This panel covers the compressor space at the back of a lab freezer cabinet. Warm air carrying about 700 W has to leave through it, and fingers must stay out, because there is mains wiring behind.

Positions are from the centre line, with right as seen from the front, and from the ground. Two steel posts stand from 298 to 348 mm each side, with 5 mm round edges and 4 mm walls. The side walls' inner faces are at 348 mm. A skirt ends below at 132 mm. The panel above starts at 690.5 mm, and a 4 mm steel strip, 460 mm wide, backs the joint from 668 to 712 mm.

Three things pass through, all on the right:
- a snap-in switch, body 39.6 × 47.6 mm high, at 260 / 636 mm
- a mains inlet, body 27.5 × 19.5 mm, at 260 / 571 mm, with M3 screws 20 mm either side
- a dust filter, 8 × 280 mm high, at 286 / 310.5 mm, drawn out rearward

Make 200 a year.

Air and finger safety decide the pattern. I use 1,353 round holes of 7 mm, in staggered rows 8 mm apart. They open 1,353 × 38.5 = 52,000 mm². Carrying off 700 W with a 10 K rise takes 700 / (1.2 × 1,000 × 10) = 0.058 m³/s, so the air leaves at about 1.1 m/s. A finger doesn't pass 7 mm.

The sheet is 2 mm DC01 steel, turret punched because one round tool makes every vent, then powder coated. It is 684 mm wide and goes from 133 to 689.5 mm high, which leaves 1 mm to the skirt and to the upper panel.

The vents stay between the posts and below the joint strip, which would block them. They leave out the corner round switch and inlet, whose openings are 40 × 48 and 28 × 20 mm. The filter's slot is 10 × 282 mm, 1 mm clear all round.

Ten M4 screws hold the panel to the posts and five to the strip, through 4.5 mm holes. A sixteenth such hole, at 232 / 548 mm by the inlet, takes none of them and is free for a clip on the mains cord.

The panel carries mains parts, and its powder coat can insulate it from the posts, so it needs its own earth point. Before coating, a 6.3 mm earth tab, a separate part that the program below leaves out, is welded to its inner face at 200 / 600 mm, clear of the vents; it is kept bare and wired to the cabinet's earth.

The part in CadQuery (millimetres):

```python
"""Lower rear panel."""

import cadquery as cq

CLEAR = {3: 3.4, 4: 4.5, 5: 5.5, 6: 6.6, 8: 9}
DEPTH = 570
SHEET = 2
FLOOR = 132
REAR_SEAM = 690
REAR_HALF = 342
STRIP_SCREWS = [(110 * k, DEPTH, REAR_SEAM + z) for z in (-12, 12) for k in range(-2, 3)]
LOWER_SCREWS = [(x, DEPTH, REAR_SEAM - 12 - 130 * k) for x in (-330, 330) for k in range(5)]
VENT_D = 7
VENT_STEP = 8
VENT_Z = 311
FILTER_H = 280
FILTER_T = 8
FILTER = cq.Vector(286, DEPTH, VENT_Z - 0.5)
BREAKER, INLET, INLET_XS = cq.Vector(260, DEPTH, 636), cq.Vector(260, DEPTH, 571), (-20, 20)

grid = [(i, j) for i in range(-34, 35) for j in range(42) if (i + j) % 2 == 0 and (i <= 22 or j >= 16)]

result = (
    cq.Workplane("XZ")
    .moveTo(0, (FLOOR + 1 + REAR_SEAM - 0.5) / 2)
    .rect(2 * REAR_HALF, REAR_SEAM - FLOOR - 1.5)
    .moveTo(BREAKER.x, BREAKER.z)
    .rect(40, 48)
    .moveTo(FILTER.x, FILTER.z)
    .rect(FILTER_T + 2, FILTER_H + 2)
    .moveTo(INLET.x, INLET.z)
    .rect(28, 20)  # IEC 60320 C14
    .pushPoints([(INLET.x + x, INLET.z) for x in INLET_XS])
    .circle(CLEAR[3] / 2)
    .pushPoints([(x, z) for x, _, z in LOWER_SCREWS + STRIP_SCREWS[:5]] + [(INLET.x - 28, INLET.z - 23)])
    .circle(CLEAR[4] / 2)
    .pushPoints([(VENT_STEP * i, REAR_SEAM - 36 - VENT_STEP * j) for i, j in grid])
    .circle(VENT_D / 2)
    .extrude(SHEET)
)
```
